- Body of a 5 kW servo motor: holds the stator, joins both end castings and sheds the heat to 40 °C air. 4,000 a year.
- Datum: front face and shaft axis.
- Stator: steel, Ø116.09, from 31 to 191 mm back. Peak torque 47.6 Nm; frame up to 127 °C.
- Behind the stator, the windings' connection ring: up to R58.95 at the top, 200.8 to 210.8 mm back.
- End castings: spigots Ø118.99 × 6.5 mm with O-rings, at faces 219 mm apart. Four M6 screws each, on R66 at 30° and every 90°.
- M8 mounting bolts, heads Ø13, on R72.5 at 45°, tightened from behind.
- On top, a connector box 48 mm square, centred 179 mm back, with M3 screws on a 34.93 mm square. Leads rise into it 189 to 196 mm back.
- Also from the top: M4 earth screw 7.5 mm beside the axis, 162.6 mm back; M5 stator lock screw on the centreline, 173 mm back.
- Nothing outside a 130 mm square.

The section is the same from end to end, so I extrude it in 6063-T6. That gives twelve fins a side without draft, and four 5 mm ports that need only tapping for the M6 screws.

The corners are cut back to R62.5, which leaves 3.5 mm beside the bolt heads. At those corners the wall is 4.1 mm thick round the stator and 2.6 mm round the spigots, under fine grooves. The bore is 116 mm, so the frame is shrunk on hot with 0.09 mm; the hoop stress is nominally 0.09 / 116 × 70 GPa = 54 MPa. The grip fades near 90 °C, so the joint is also bonded. The 114 mm bore left in front makes a 1 mm shoulder that stops the stack at 31 mm.

Both ends are bored to 119 mm for the spigots. At the rear this bore goes 19 mm deep, which leaves 0.55 mm beside the connection ring. The flat top, 57 mm wide, seats the connector box, and a 29 × 18.5 mm window lets the leads through. Its R7 corners leave land for the gasket round the box's screws.

CAD program (FreeCAD, mm):

```python
"""Frame. Its front face is at z = 0, and z runs rearward; y is up.

Names that end in _Z are stations from the motor's mounting face, 12 mm in front of the frame.
"""

import FreeCAD as App
import Part
from FreeCAD import Vector
from math import cos, radians, sin

STOCK = 0.5                                 # how far the bores' profiles run inside the raw bore
THREADS = {3: (0.5, 2.5), 4: (0.7, 3.3), 5: (0.8, 4.2), 6: (1, 5), 8: (1.25, 6.8)}      # pitch, tap drill
SIZE = 130
FLANGE_T = 12
HALF = SIZE / 2
TIE_R = 66
TIE_ANGLE = 30
TIE_TAP = 17
SEAT_D = 119
FRAME_Z, HOUSING_Z = FLANGE_T, 231
FRAME_L = HOUSING_Z - FRAME_Z
WALL_R = 62.5
DECK_W = 57
TIE_BOSS_R = 6.5
FINS, FIN_PITCH, FIN_T = 12, 6.8, 2.2
FIN_PLACES = [(k - (FINS - 1) / 2) * FIN_PITCH for k in range(FINS)]
FLUTES, FLUTE_PITCH, FLUTE_R = 6, 2.1, 0.7                       # fine grooves on the corners; pitch in degrees
RAW_BORE_D, SEAT_L = 114, 8
RELIEF_Z, WINDOW_W, WINDOW_Z = 209, 29, (193, 211.5)             # where the bore starts to widen for the connection ring; window for the leads
WINDOW_R = 7                                                     # its corners stay 3.7 from the centres of the connector box's screws, to leave land for the gasket
PEDESTAL_Z = 191
POWER_HOLES = 34.93
SMALL_TAP = 6.5
EARTH_SCREW = (7.5, 16.4)
STATOR_D = 116
STACK_Z = 43
LOCK_Z = 185

ORIGIN, AXIS = Vector(0, 0, 0), Vector(0, 0, 1)


def polar(r, angle):
    return r * cos(radians(angle)), r * sin(radians(angle))


def corners(w, h):
    return [(-w / 2, -h / 2), (w / 2, -h / 2), (w / 2, h / 2), (-w / 2, h / 2)]


def on_top(y, z):
    """A level plane above the axis; its own y points forward."""
    return App.Placement(Vector(0, y, z), App.Rotation(Vector(1, 0, 0), -90))


TIES = [polar(TIE_R, TIE_ANGLE + 90 * k) for k in range(4)]
POWER_SCREWS = corners(POWER_HOLES, POWER_HOLES)


def rounded_bar(w, h, r, length, x=0, y=0):
    """A bar along z with rounded corners, centred on (x, y)."""
    arcs = []
    for (cx, cy), start in zip(corners(w - 2 * r, h - 2 * r), (180, 270, 0, 90)):
        centre = Vector(x + cx, y + cy, 0)
        arcs.append([centre + Vector(*polar(r, start + a), 0) for a in (0, 45, 90)])
    edges = []
    for k, arc in enumerate(arcs):
        edges.append(Part.Arc(*arc).toShape())
        edges.append(Part.LineSegment(arc[2], arcs[(k + 1) % 4][0]).toShape())
    return Part.Face(Part.Wire(edges)).extrude(Vector(0, 0, length))


def half_section(profile):
    points = [Vector(r, 0, z) for r, z in profile]
    return Part.Face(Part.makePolygon(points + points[:1]))


def turned(profile):
    return half_section(profile).revolve(ORIGIN, AXIS, 360)


def drill_depth(d, depth):
    """Full-diameter depth of the tap drill under a blind thread."""
    return depth + 1.6 * THREADS[d][0]


def tapped(d, depth):
    """A blind tapped hole from z = 0 downward."""
    core, deep = THREADS[d][1], drill_depth(d, depth)
    return turned([(0, 0), (d / 2, 0), (d / 2, -depth), (core / 2, -depth), (core / 2, -deep), (0, -deep - 0.3 * core)])


FRAME_FRONT_BORE = [(SEAT_D / 2 + 0.6, 0), (SEAT_D / 2, 1.2), (SEAT_D / 2, SEAT_L), (RAW_BORE_D / 2 - STOCK, SEAT_L)]
FRAME_REAR_BORE = [(SEAT_D / 2 + 0.6, FRAME_L), (SEAT_D / 2, FRAME_L - 1.2), (SEAT_D / 2, RELIEF_Z + 3 - FRAME_Z), (STATOR_D / 2, RELIEF_Z - FRAME_Z),
                   (STATOR_D / 2, STACK_Z - FRAME_Z), (RAW_BORE_D / 2 - STOCK, STACK_Z - FRAME_Z)]
LOCK_SCREW = (0, PEDESTAL_Z - LOCK_Z)                            # across and forward from the middle of the connector box


def frame_extrusion():
    """The extrusion: finned sides, flat top and bottom, and a screw port beside each corner."""
    bars = [rounded_bar(SIZE, FIN_T, 0.8, FRAME_L, y=place) for place in FIN_PLACES]
    bars.append(rounded_bar(DECK_W, SIZE, 0.8, FRAME_L))
    for place in FIN_PLACES[:1] + FIN_PLACES[-1:]:
        bars.append(rounded_bar(FIN_T, SIZE, 0.8, FRAME_L, x=place))
    for place in (FIN_PLACES[-2] + 2, FIN_PLACES[1] - 2):
        bars.append(rounded_bar(FIN_T - 0.4, SIZE, 0.8, FRAME_L, x=place))
    # the wall's seam lies inside the deck
    wall = Part.makeCylinder(WALL_R, FRAME_L).rotated(ORIGIN, AXIS, 90)

    # grooves are shallow over the screw ports
    w, h = 3 * TIE_BOSS_R - 1, 2 * FIN_PITCH
    x, y = TIES[0][0] - TIE_BOSS_R / 2, (FIN_PLACES[-3] + FIN_PLACES[-1]) / 2
    port = Part.makeBox(w, h, FRAME_L, Vector(x - w / 2, y - h / 2, 0))
    bars += [port.rotated(ORIGIN, AXIS, 90 * k) for k in range(4)]
    body = wall.multiFuse(bars).removeSplitter()

    flute = Part.makeCylinder(FLUTE_R, FRAME_L, Vector(WALL_R + 0.3, 0, 0))
    cuts = [flute.rotated(ORIGIN, AXIS, 45 + 90 * corner + (k - (FLUTES - 1) / 2) * FLUTE_PITCH)
            for corner in range(4) for k in range(FLUTES)]
    cuts.append(Part.makeCylinder(RAW_BORE_D / 2, FRAME_L))
    cuts += [Part.makeCylinder(THREADS[6][1] / 2, FRAME_L, Vector(x, y, 0)) for x, y in TIES]
    return body.cut(cuts)


frame = frame_extrusion()
for bore in (FRAME_FRONT_BORE, FRAME_REAR_BORE):
    frame = frame.cut(turned([(0, bore[0][1]), *bore, (0, bore[-1][1])]))
frame = frame.cut([Part.makeCylinder(6 / 2, TIE_TAP, Vector(x, y, z)) for x, y in TIES for z in (0, FRAME_L - TIE_TAP)])

window = rounded_bar(WINDOW_W, WINDOW_Z[1] - WINDOW_Z[0], WINDOW_R, -12)
frame = frame.cut(window.transformed(on_top(HALF, sum(WINDOW_Z) / 2 - FRAME_Z).toMatrix()))

holes = [tapped(3, SMALL_TAP).translated(Vector(x, y, 0)) for x, y in POWER_SCREWS]
holes.append(Part.makeCylinder(4 / 2, 12, Vector(*EARTH_SCREW, -12)))
holes.append(Part.makeCylinder(5 / 2, 12, Vector(*LOCK_SCREW, -12)))
pedestal = on_top(HALF, PEDESTAL_Z - FRAME_Z).toMatrix()
frame = frame.cut([hole.transformed(pedestal) for hole in holes])

result = frame.removeSplitter()
Part.show(result)
```
